Each arm has two of these, so 400 a year, without moulds. The part takes a belt's pull at the shoulder and turns the link screwed to its inner side. Depths are measured inward from its outer face.

- A fixed wall stands 0.5 mm outside that face; the link's hub begins 6.5 mm inside it.
- Belt: 2 mm pitch, 200 mm long, 6 mm wide, middle at 3 mm depth, from a flanged 20-tooth pulley 38.3 mm away. It is slid on sideways.
- The link has a tapered octagonal recess, 16.2 mm across flats at its mouth, and four M3 pilot holes at 11.5 mm radius for M3 × 12 countersunk screws.
- The part turns on an F686 bearing (13 × 5 mm, flange 15 × 1.1 mm), put in from outside. A spacer of 8.2 mm diameter runs inward from its inner ring, from 4.9 mm depth to a second F686 in the link, which is put in first.
- Torque: 0.9 N m running, 1.8 N m at a stall.

The belt and its centres fix 90 teeth. At 28.6 mm radius a stall pulls 1.8 / 0.0286 = 63 N, little for a disc of this size, so PLA will do. It is printed with its axis upright and the outer face on the bed.

The disc fills the 6.5 mm between wall gap and hub. Flanges would stop the belt from being slid on sideways, and the small pulley guides it anyway.

Torque and centring go through a tapered octagon, 16 mm across flats and 1 mm high. The four screws pull it into the link's recess. Their heads sink 0.5 mm below the face, because the wall is only 0.5 mm away.

The bearing's flange is sunk as well. Its shoulder would hang in the air over the bed, so it prints as five bridged lands. Behind the bearing the bore narrows to 8.7 mm and keeps the spacer central while the shoulder screw is passed through. Four windows between the screws lighten the disc.

CAD program (CadQuery, mm):

```python
"""Arm pulley. Its outer face is on top, at z = 0, and depths run down from it, along -z; for printing it is turned over."""

import math
import cadquery as cq

SUNK_D = 6
SUNK_BELOW = 0.5
CLEAR = {2.3: 2.5, 3: 3.4, 4: 4.2, 6: 6.2}
LAYER = 0.25  # heights that fit are whole layers
BEARING_W = 5
FLANGE_T = {4: 1, 6: 1.1}
SEAT_D, RECESS_D, RECESS = 12.95, 15.2, 1  # reamed seat, 0.05 tight
PROUD = FLANGE_T[6] - RECESS  # an F686 stands so far out of its print
SEAT_DEPTH, RUN_OUT = BEARING_W - PROUD, 0.4  # a blind seat goes on so far for the reamer
FLOAT = LAYER  # the second bearing of a pair stops on the spacer, this far short of its shoulder
NECK_D = 8.7
PITCH = 2
WHEEL_TEETH = 90
BELT_LAND = 0.254
GROOVE_DEPTH, GROOVE_MOUTH, GROOVE_FLOOR = 0.75, 1.3, 0.6
WHEEL_IN, WHEEL_OUT = 13, 19.5
WINDOW_R, WINDOW_ANGLE = (13.5, 23.5), 36
HUB_SCREW_R, KEY_AF, KEY_H = 11.5, 16, 1  # a tapered octagon centres and keys each pulley
FORE_Y = 7


def polar(r, angle):
    return r * math.cos(math.radians(angle)), r * math.sin(math.radians(angle))


HUB_SCREWS = [polar(HUB_SCREW_R, 45 + 90 * k) for k in range(4)]


def mirrored(points):
    return points + [(x, -y) for x, y in reversed(points)]


def turned(profile):
    return cq.Workplane("XZ").polyline(profile).close().revolve(360, (0, 0, 0), (0, 1, 0))


def seat(depth, recess):
    """Seat of a flanged bearing, its flange sunk. On the bed the shoulder is five bridged lands, so that it prints without supports.
    Behind the bearing a neck narrows it round the spacer."""
    r = SEAT_D / 2
    ledge = RECESS_D / 2 - 0.15
    wall = [(r, -SEAT_DEPTH - RUN_OUT), (NECK_D / 2, -FORE_Y), (NECK_D / 2, -depth)]
    room = turned([(0, 0), (RECESS_D / 2, 0), (RECESS_D / 2, -recess), (ledge, -recess), (r, r - ledge - recess), *wall, (0, -depth)])
    lands = (
        cq.Workplane("XY", origin=(0, 0, -recess))
        .circle(RECESS_D)
        .polygon(5, 2 * (r + 0.1) / math.cos(math.pi / 5))
        .extrude(-depth)
    )
    return room.cut(lands)


def countersink(depth):
    r = SUNK_D / 2 + 0.1
    return turned([
        (0, 0), (r, 0), (r, 0.1 - SUNK_BELOW),
        (CLEAR[3] / 2, (CLEAR[3] - SUNK_D) / 2 - SUNK_BELOW), (CLEAR[3] / 2, -depth), (0, -depth),
    ])


def toothed(teeth, thick):
    """A GT2 pulley, with a groove on x."""
    r = teeth * PITCH / math.tau - BELT_LAND
    half = [(r - GROOVE_DEPTH, GROOVE_FLOOR / 2), (r - GROOVE_DEPTH + 0.25, GROOVE_MOUTH / 2 - 0.1), (r + 0.1, GROOVE_MOUTH / 2 + 0.05)]
    groove = cq.Workplane("XY").polyline(mirrored(half)).close().extrude(-thick).val()
    grooves = cq.Workplane("XY").polarArray(0, 0, 360, teeth).eachpoint(lambda loc: groove.moved(loc))
    return cq.Workplane("XY").circle(r).extrude(-thick).cut(grooves)


thick = WHEEL_OUT - WHEEL_IN
window = (
    cq.Workplane("XY")
    .moveTo(*polar(WINDOW_R[0], -WINDOW_ANGLE / 2))
    .lineTo(*polar(WINDOW_R[1], -WINDOW_ANGLE / 2))
    .threePointArc((WINDOW_R[1], 0), polar(WINDOW_R[1], WINDOW_ANGLE / 2))
    .lineTo(*polar(WINDOW_R[0], WINDOW_ANGLE / 2))
    .threePointArc((WINDOW_R[0], 0), polar(WINDOW_R[0], -WINDOW_ANGLE / 2))
    .close()
    .extrude(-thick)
    .val()
)
windows = cq.Workplane("XY").polarArray(0, 0, 360, 4).eachpoint(lambda loc: window.moved(loc))

# The tapered octagon on an arm pulley
key = (
    cq.Workplane(cq.Plane(origin=(0, 0, -thick), xDir=(1, 0, 0), normal=(0, 0, -1)))
    .transformed(rotate=(0, 0, 22.5))
    .polygon(8, KEY_AF / math.cos(math.pi / 8))
    .extrude(KEY_H, taper=45)
)

screw = countersink(thick).val()
screws = cq.Workplane("XY").pushPoints(HUB_SCREWS).eachpoint(lambda loc: screw.moved(loc))

result = (
    toothed(WHEEL_TEETH, thick)
    .cut(windows)
    .union(key)
    .cut(seat(thick + KEY_H, RECESS + FLOAT))
    .cut(screws)
)
```
